In a spring-coupled joint drive, a flat cable bends round one of two small rollers. Design the pin that carries a roller. Forty are needed a year.

Heights are from the drive's mounting face, along the pin:
- Inner plate, aluminium: 7 to 11, with a 5.00 mm hole whose upper rim is countersunk to 5.8 mm. The pin stays in this plate. Another part lies flat against the plate's lower face.
- Roller: 34.5 to 44.5, 12 mm outside, 8.96 mm bore. It holds a needle bearing for a 5 mm shaft, 9 mm long, at 35 to 44, without an inner ring. Nothing else supports the roller from below.
- Outer plate: 45 to 50, with a 5.00 mm hole. It goes on last, over two pins at once.

The cable pulls up to 450 N and turns by up to 56°, which loads the roller with 2 × 450 × sin 28° = 420 N. The roller swings back and forth, indoors.

The needles run straight on the pin, so it needs a hard, ground race. That settles bearing steel 100Cr6, turned with grinding stock, hardened and ground.

The lower end is 5.03 mm and is pressed into the inner plate. It stops 0.2 mm short of the plate's lower face, so that it can't lift the part there. A 7 mm body gives a shoulder that sets the depth of the press fit. The upper end is 4.98 mm: it is the race, and it also slides into the outer plate as that goes on over both pins.

A 10 mm collar under the roller overlaps its 8.96 mm bore by 0.5 mm all round and carries its end face.

With 420 N at mid-roller and a support in each plate, the outer plate takes about 330 N. The moment is 330 × 8 = 2,600 N mm, or about 220 MPa in the 4.98 mm race, which is low for hardened steel. The shoulders have 0.4 mm fillets; the countersunk rim clears the lowest.

The part in FreeCAD (millimetres):

```python
"""Roller pin."""

import FreeCAD as App
import Part
from FreeCAD import Vector

INNER_CHEEK_Z = (7, 11)
ROLLER_Z = (34.5, 44.5)
ROLLER_PIN_D, COLLAR_D, COLLAR_W, PIN_FILLET = 7, 10, 2, 0.4
ROLLER_PIN_Z, ROLLER_SEAT, ROLLER_RACE = (7.2, 49.5), 5.03, 4.98   # the seat is pressed into the inner plate, the race slides into the outer one


def turned(profile):
    """Revolves a profile of (radius, z) about Z; a corner's third figure is a fillet radius."""
    points = [Vector(c[0], 0, c[1]) for c in profile]
    face = Part.Face(Part.makePolygon(points + points[:1]))
    solid = face.revolve(Vector(0, 0, 0), Vector(0, 0, 1), 360)
    for corner in profile:
        if len(corner) > 2:
            r, z, fillet = corner
            edges = [e for e in solid.Edges if isinstance(e.Curve, Part.Circle)
                     and abs(e.Curve.Radius - r) < 1e-4 and abs(e.CenterOfMass.z - z) < 1e-4]
            solid = solid.makeFillet(fillet, edges)
    return solid


(low, top), seat, body, collar, journal = ROLLER_PIN_Z, ROLLER_SEAT / 2, ROLLER_PIN_D / 2, COLLAR_D / 2, ROLLER_RACE / 2
foot, face = INNER_CHEEK_Z[1], ROLLER_Z[0]
pin = turned([(0, low), (seat - 0.4, low), (seat, low + 0.4), (seat, foot, PIN_FILLET), (body, foot), (body, face - COLLAR_W, PIN_FILLET), (collar, face - COLLAR_W),
              (collar, face), (journal, face, PIN_FILLET), (journal, top - 0.5), (journal - 0.5, top), (0, top)])

result = pin
Part.show(result)
```
